We need a lid for the flight electronics on top of a drone's body. It sits on a flat plate and closes an eight-sided opening of 160 x 138 mm. From the opening's centre, M3 threads wait under the plate at 97 mm left and right, 50 mm front and back. Two screw heads, 5.5 mm across and 3 mm high, stand on the plate 76 mm in front of and behind the centre and must end up inside.

A deck hangs 44 mm above the plate. The electronics want at least 35 mm of height in the middle. A few thin leads leave at the front along the plate, and warm air needs a way out. It sees sun, dust and spray drift, and carries no load. The run is 200 a year, so tooling has to stay cheap.

Two hundred a year will not pay for an injection mould, so I form the cover from 2 mm ABS sheet over a raised tool and trim it on a router. Bare ABS goes brittle in the sun, so the sheet must be the kind with a layer of ASA on one face, and that face goes outside. The wall draws down to about 1.5 mm.

Forming asks for draft and round edges: the eight walls lean 3°, and the outer edges have 3.5 mm radii. The outline of 183 x 171 mm goes round both the opening and the two screw heads. The roof slopes up from the walls to a flat top at 39.5 mm, which gives 38 mm inside and leaves 4.5 mm under the deck.

A 3 mm rim lies on the plate. It swells into four ears, 5.5 mm in radius, only where the screws are. At the front, a round-topped notch 6.35 mm wide lets the leads out at plate level, and a 14 x 3.5 mm slot in the roof lets air escape.

The model, in FreeCAD:

```python
"""Cover."""

import math

import FreeCAD as App
import Part
from FreeCAD import Vector

CLEAR = {2.5: 2.7, 3: 3.2}
CORNER_R = 2  # milled inside corners
COVER_X, COVER_Y, COVER_CORNER = 183, 171, 33.5
COVER_EAVES, COVER_HEIGHT, COVER_HIP = 23.5, 39.5, 50
COVER_T, COVER_DRAFT, COVER_R, COVER_RIM, COVER_EAR_R = 1.5, 3, 3.5, 3, 5.5  # formed from 2 mm sheet, drawn with an even wall
COVER_BLEND = 1  # of the walls into the rim
COVER_NOTCH_D, COVER_NOTCH = 6.35, 6.5
COVER_VENT, COVER_VENT_Y = (14, 3.5), -66
COVER_POSTS = [(x, y) for x in (-97, 97) for y in (-50, 50)]


def octagon(width, depth, corner, z=0):
    x, y = width / 2, depth / 2
    half = [(x, corner - y), (x, y - corner), (x - corner, y), (corner - x, y)]
    return [Vector(u, v, z) for u, v in half + [(-u, -v) for u, v in half]]


def outline(inset, z=0):
    """The cover's octagon with every side moved in by the inset."""
    corner = COVER_CORNER - (2 - math.sqrt(2)) * inset
    return octagon(COVER_X - 2 * inset, COVER_Y - 2 * inset, corner, z)


def rectangle(width, depth, z):
    x, y = width / 2, depth / 2
    return [Vector(x, -y, z), Vector(x, y, z), Vector(-x, y, z), Vector(-x, -y, z)]


def polygon(points):
    return Part.Face(Part.makePolygon(points + points[:1]))


def frustum(low, high):
    """A solid with flat sides between two outlines."""
    sides = [polygon([low[i - 1], low[i], high[i], high[i - 1]]) for i in range(len(low))]
    return Part.Solid(Part.Shell([polygon(low), polygon(high)] + sides))


def slot(length, width):
    r = width / 2
    x = length / 2 - r
    edges = [
        Part.LineSegment(Vector(-x, -r, 0), Vector(x, -r, 0)),
        Part.Arc(Vector(x, -r, 0), Vector(x + r, 0, 0), Vector(x, r, 0)),
        Part.LineSegment(Vector(x, r, 0), Vector(-x, r, 0)),
        Part.Arc(Vector(-x, r, 0), Vector(-x - r, 0, 0), Vector(-x, -r, 0)),
    ]
    return Part.Face(Part.Wire([e.toShape() for e in edges]))


def cover_form(inset):
    """The cover as a solid, less a skin of that thickness: eight drafted walls under a hipped roof."""
    pitch = (COVER_HEIGHT - COVER_EAVES) / COVER_HIP
    top = COVER_HEIGHT - inset
    run = top / pitch
    draft = top * math.tan(math.radians(COVER_DRAFT))
    walls = frustum(outline(inset), outline(inset + draft, top))
    low, high = [
        rectangle(COVER_X + 2 * (spread - COVER_HIP), COVER_Y + 2 * (spread - COVER_HIP), z)
        for z, spread in ((0, run), (top, 0))
    ]
    form = walls.common(frustum(low, high)).removeSplitter()
    return form.makeFillet(COVER_R - inset, [e for e in form.Edges if e.CenterOfMass.z > 1])


outside, inside = cover_form(0), cover_form(COVER_T)

# rim with an ear at each post
rim = polygon(outline(0)).makeOffset2D(COVER_RIM).extrude(Vector(0, 0, COVER_T))
ears = [Part.makeCylinder(COVER_EAR_R, COVER_T, Vector(x, y, 0)) for x, y in COVER_POSTS]
rim = rim.multiFuse(ears).removeSplitter()
post_x, post_y = abs(COVER_POSTS[0][0]), abs(COVER_POSTS[0][1])
ear_corners = []
for e in rim.Edges:
    c = e.CenterOfMass
    upright = e.BoundBox.ZLength > COVER_T / 2
    on_ear = abs(math.hypot(abs(c.x) - post_x, abs(c.y) - post_y) - COVER_EAR_R) < 0.01
    if upright and on_ear and abs(c.x) < post_x:
        ear_corners.append(e)
rim = rim.makeFillet(CORNER_R, ear_corners)
for x, y in COVER_POSTS:
    rim = rim.cut(Part.makeCylinder(CLEAR[3] / 2, COVER_T + 2, Vector(x, y, -1)))

cover = rim.fuse(outside).removeSplitter()
rim_top = [f for f in cover.Faces if abs(f.CenterOfMass.z - COVER_T) < 1e-4][0]
root = sorted(rim_top.Wires, key=lambda w: w.Length)[-2]  # the longest wire is the rim's outer edge
cover = cover.makeFillet(COVER_BLEND, root.Edges)
cover = cover.cut(inside)

notch = slot(2 * COVER_NOTCH, COVER_NOTCH_D)
notch = notch.rotated(Vector(0, 0, 0), Vector(0, 0, 1), 90).rotated(Vector(0, 0, 0), Vector(1, 0, 0), 90)
cover = cover.cut(notch.extrude(Vector(0, -COVER_Y, 0)))

vent = slot(*COVER_VENT).translated(Vector(0, COVER_VENT_Y, 0))
cover = cover.cut(vent.extrude(Vector(0, 0, COVER_HEIGHT)))

result = cover
Part.show(result)
```
